A robot arm's levelling rods and spring strut each turn on a pin that stands out from a cast boss on one side only. One design serves four places.

Distances are from the boss's face.
- Boss: bore 45 mm, 60 mm deep. A keeper plate covers its back, with four M6 clearance holes on a 26 mm circle.
- Rod eye: begins 4 mm out. A seal with a 45 mm lip lies from 6 to 14 mm.
- Two taper roller bearings, 40 mm bore and 19 mm wide, fill 15 to 53 mm. A washer with an M10 countersunk screw must clamp their inner rings.
- Load: up to 13.5 kN across the pin, centred 31.5 mm out, while the eye swings slowly.
- Surroundings: grease inside, dust outside.
- Quantity: 800 a year.

The pin is a cantilever, so bending at the boss's face is the load to check: 13.5 kN × 31.5 mm = 425 N m, which gives 48 MPa in the 45 mm section. That is low for 42CrMo4. The steel is heat-treated and ground for the sake of the seal's track and the bearing seats.

It is turned in plain steps. A 52 mm collar, 3 mm thick, bears on the boss and leaves 1 mm to the eye. The shank ends 0.5 mm inside the boss's back, so the keeper's four M6 screws pull the collar home before the plate can touch the pin.

Beyond the collar, the 45 mm diameter carries the seal and ends in a shoulder at 15 mm for the first bearing. The 40 mm journal stops at 52.5 mm, half a millimetre short of the second bearing's face, so the washer presses on the ring. An M10 thread in the end takes its screw.

CAD program (OpenSCAD, mm):

```openscad
// Pivot pin.

$fn = 96;

LEAD_IN = 0.8;
PITCH = [[3, 0.5], [4, 0.7], [5, 0.8], [6, 1], [8, 1.25], [10, 1.5], [12, 1.75], [14, 2], [16, 2], [20, 2.5]];
TAP_DRILL = [[3, 2.5], [4, 3.3], [5, 4.2], [6, 5], [8, 6.8], [10, 8.5], [12, 10.2], [14, 12], [16, 14], [20, 17.5]];
SLIP = 0.03;
SEATED = 0.015;
PIN_D = 45;
JOURNAL_D = 40;
COLLAR_D = 52;
PIVOT_T = 19;
EYE_GAP = 4;
BOSS_L = 60;
KEEPER_PCD = 26;

// Blind tapped hole down from z = 0, drilled three pitches deeper than the thread.
module tapped(size, depth) {
    r = lookup(size, TAP_DRILL) / 2;
    floor_z = -(depth + 3 * lookup(size, PITCH));
    rotate_extrude()
        polygon([
            [0, 1], [size / 2, 1], [size / 2, -depth], [r, -depth],
            [r, floor_z], [0, floor_z - 0.6 * r]
        ]);
}

// One step's corners, with a lead-in where it stands proud of its neighbour.
function step_corners(d, low, high, before, after) = concat(
    d - before > 2 ? [[d / 2 - LEAD_IN, low], [d / 2, low + LEAD_IN]] : [[d / 2, low]],
    d - after > 2 ? [[d / 2, high - LEAD_IN], [d / 2 - LEAD_IN, high]] : [[d / 2, high]]
);

// A shaft from [diameter, from z, to z], with lead-ins at its ends and steps.
module stepped(steps) {
    last = len(steps) - 1;
    rotate_extrude()
        polygon(concat(
            [[0, steps[0][1]]],
            [for (k = [0 : last])
                each step_corners(
                    steps[k][0], steps[k][1], steps[k][2],
                    k > 0 ? steps[k - 1][0] : 0,
                    k < last ? steps[k + 1][0] : 0
                )],
            [[0, steps[last][2]]]
        ));
}

PIN_SHOULDER = EYE_GAP + 11;
PIN_END = EYE_GAP + 10.5 + 2 * PIVOT_T;

function pin_steps(boss_length) = [
    [PIN_D - SLIP, 0.5 - boss_length, 0],
    [COLLAR_D, 0, EYE_GAP - 1],
    [PIN_D, EYE_GAP - 1, PIN_SHOULDER],
    [JOURNAL_D + SEATED, PIN_SHOULDER, PIN_END]
];

module pin(boss_length) {
    difference() {
        stepped(pin_steps(boss_length));

        translate([0, 0, PIN_END])
            tapped(10, 24);

        for (k = [0 : 3])
            rotate([0, 0, 90 * k])
                translate([KEEPER_PCD / 2, 0, 0.5 - boss_length])
                    rotate([180, 0, 0])
                        tapped(6, 16);
    }
}

pin(BOSS_L);
```
